Design the inner tube of a sprung spindle, 130 mm long when fitted, that carries a toilet roll between two posts. All positions are in mm from this tube's closed end, in the fitted state.

- Closed end: turns in a socket 16.5 across, 5 deep, with a small relief in the floor.
- Outer tube: mouth at 50, 28 outside, bore 24.4 there and narrowing 0.5 degrees a side. It has two opposite windows, 6 wide, from 88 to 115.
- Travel: 14 further into that tube and 8 out, with a firm stop at both ends. The two must snap together without tools and stay together.
- Spring inside: 16.5 outside, 1.3 wire, seated at 7.8, up to 12 N.
- Roll: 38 to 40 bore, covering 8 to 122. It needs support at this end too.
- Load: 100 N across the spindle.

It is seen beside chromed taps in damp washrooms. We need 40,000 a year.

The snap joint needs arms that bend, so this is an ABS moulding, chromed to match the taps.

The tube is 100 mm long, so its tip lies in the windows throughout the travel. Its outside tapers with the outer bore and keeps 0.2 mm a side at full squeeze. A 28 mm collar with its face at 36 mm meets the outer tube after 14 mm, and also carries this end of the roll.

Slits 22 mm long free two arms, 5 mm wide. Each ends in a barb 1.1 mm high, with a sloping lead-in and a square back that catches the window's edge after 8 mm of extension. Going in, a barb bends about 0.67 mm; over 18 mm of a 2 mm arm that is 1.5 x 2 x 0.67 / 18² = 0.6 % strain.

The hub is 16 mm across and 6 mm long. Outside the other tube's mouth, 100 N gives 3,080 N·mm over 840 mm³, about 4 MPa.

The part in CadQuery (millimetres):

```python
"""Inner sleeve. Its collar carries the roll, and stops the squeeze on the outer sleeve's mouth."""

from math import radians, tan
import cadquery as cq

BOSS_GAP = 120
SOCKET_DEPTH = 5
SPINDLE_D = 28
HUB_D, HUB_LENGTH = 16, 6
NECK_D = 21.6
SLEEVE_EDGE_R, SLEEVE_ROOT_R = 1, 0.5
OUTER_LENGTH, INNER_LENGTH = 80, 100
SLEEVE_WALL, SLEEVE_DRAFT = 1.8, 0.5
END_DRAFT = 0.1                     # across each shoulder, as the moulds part along the axis
SLEEVE_PLAY = 0.2                   # a side, fully squeezed; the taper opens it to 0.3 as fitted
SQUEEZE = 14
ARM_WIDTH, ARM_LENGTH, SLIT = 5, 22, 1.5
BARB_HEIGHT, BARB_LENGTH = 1.1, 4
SPINDLE_LENGTH = BOSS_GAP + 2 * SOCKET_DEPTH
TAPER = tan(radians(SLEEVE_DRAFT))
MOUTH_BORE = SPINDLE_D - 2 * SLEEVE_WALL
COLLAR_AT = SPINDLE_LENGTH - OUTER_LENGTH - SQUEEZE
SPRING_SEAT = HUB_LENGTH + SLEEVE_WALL
HUB = [(0, 0), (HUB_D / 2, END_DRAFT), (HUB_D / 2, HUB_LENGTH), (NECK_D / 2, HUB_LENGTH + END_DRAFT)]
HUB_BORE = [(0, SLEEVE_WALL), (HUB_D / 2 - SLEEVE_WALL - HUB_LENGTH * TAPER, SLEEVE_WALL), (HUB_D / 2 - SLEEVE_WALL, SPRING_SEAT)]


def nose_radius(z):
    """Outside of the inner sleeve where it follows the outer sleeve's bore."""
    return MOUTH_BORE / 2 - SLEEVE_PLAY - (z - COLLAR_AT) * TAPER


def inner_bore():
    mouth = nose_radius(INNER_LENGTH) - SLEEVE_WALL
    return [*HUB_BORE, (mouth - (INNER_LENGTH - SPRING_SEAT) * TAPER, SPRING_SEAT), (mouth, INNER_LENGTH)]


def sleeve_body(outside, bore, edges):
    """Revolves a sleeve, with the listed edges and all inside corners rounded."""
    points = [*outside, *reversed(bore)]
    corners = [cq.Vector(*p) for p in points]
    roots = [b.toTuple() for a, b, c in zip(corners, corners[1:], corners[2:]) if (b - a).cross(c - b).z < 0]
    section = cq.Sketch().polygon([*points, points[0]])
    for places, radius in ((edges, SLEEVE_EDGE_R), (roots, SLEEVE_ROOT_R)):
        for at in places:
            section.reset().vertices(cq.selectors.NearestToPointSelector(at)).fillet(radius)
    return cq.Workplane("XZ").placeSketch(section.reset()).revolve(360, (0, 0, 0), (0, 1, 0))


nose, tip = nose_radius(COLLAR_AT), nose_radius(INNER_LENGTH)
collar, barb, end = COLLAR_AT - SLEEVE_WALL, INNER_LENGTH - BARB_LENGTH, INNER_LENGTH - END_DRAFT
body = sleeve_body([*HUB, (nose, collar), (SPINDLE_D / 2, collar + END_DRAFT), (SPINDLE_D / 2, COLLAR_AT - END_DRAFT),
                    (nose, COLLAR_AT), (tip, end)], inner_bore(), [HUB[1], HUB[3]])

# two barbs with a lead-in
barbs = (
    cq.Workplane("XZ")
    .polyline([(tip - 1, barb), (tip + BARB_HEIGHT, barb + END_DRAFT), (tip + BARB_HEIGHT, barb + 1), (tip - 0.2, end)])
    .close()
    .revolve(360, (0, 0, 0), (0, 1, 0))
    .intersect(cq.Workplane("XY").box(ARM_WIDTH + SLIT, SPINDLE_D, INNER_LENGTH, centered=(True, True, False)))
)

# slits free their arms
slits = (
    cq.Workplane("XZ", origin=(0, 0, INNER_LENGTH))
    .rarray(ARM_WIDTH + SLIT, 1, 2, 1)
    .slot2D(2 * ARM_LENGTH, SLIT, 90)
    .extrude(SPINDLE_D, both=True)
)

result = body.union(barbs).cut(slits)
```
